The sprayer's stainless nose skin needs a firm seat on each side of its front face. Design that seat; we need 100 a year.

Datum is the seat's centre, on the back of the skin. The skin is 1.9 mm thick and has two 11 mm holes on the upright centre line, 52.5 mm above and below the datum. M8 x 12 button screws come through them from the front, and nobody can hold a nut behind. An upright steel web, 6.35 mm thick and 120 mm high, carries the seat from behind. It is centred in height, and its nearer face stands 14.6 mm to one side of the centre line. Its front edge is cut to suit your thickness.

The skin and what hangs on it weigh under 10 kg. Branches brush it, and spray gets everywhere.

The screws must hold without a nut, so the seat carries the threads itself. A flat tab of 9.53 mm mild steel gives an M8 screw more than a diameter of thread; after the 1.9 mm skin, a 12 mm screw just fills it.

The tab is 44 x 140 mm. Its half width of 22 mm reaches just past the web's far face at 21 mm, so the main weld runs in the inner corner, clear of the screws. The height leaves 17.5 mm beyond each hole's centre, and 10 mm past each end of the web for the weld to return.

It is laser cut with 5 mm corners, then drilled and tapped M8 at 105 mm pitch. The skin's 11 mm holes take up the weld's scatter, so the tab needs no slots. It is painted with the frame. Being symmetrical, one piece serves both sides.

The model, in CadQuery:

```python
"""Nose tab."""

import cadquery as cq

PLATE = 9.53
FACE_PITCH = 105
NOSE_TAB = (44, 140)

FACE_SCREWS = [(0, -FACE_PITCH / 2), (0, FACE_PITCH / 2)]

result = (
    cq.Workplane("XY")
    .rect(*NOSE_TAB)
    .extrude(PLATE)
    .edges("|Z")
    .fillet(5)
    .cut(cq.Workplane("XY").pushPoints(FACE_SCREWS).circle(8 / 2).extrude(PLATE))
)
```
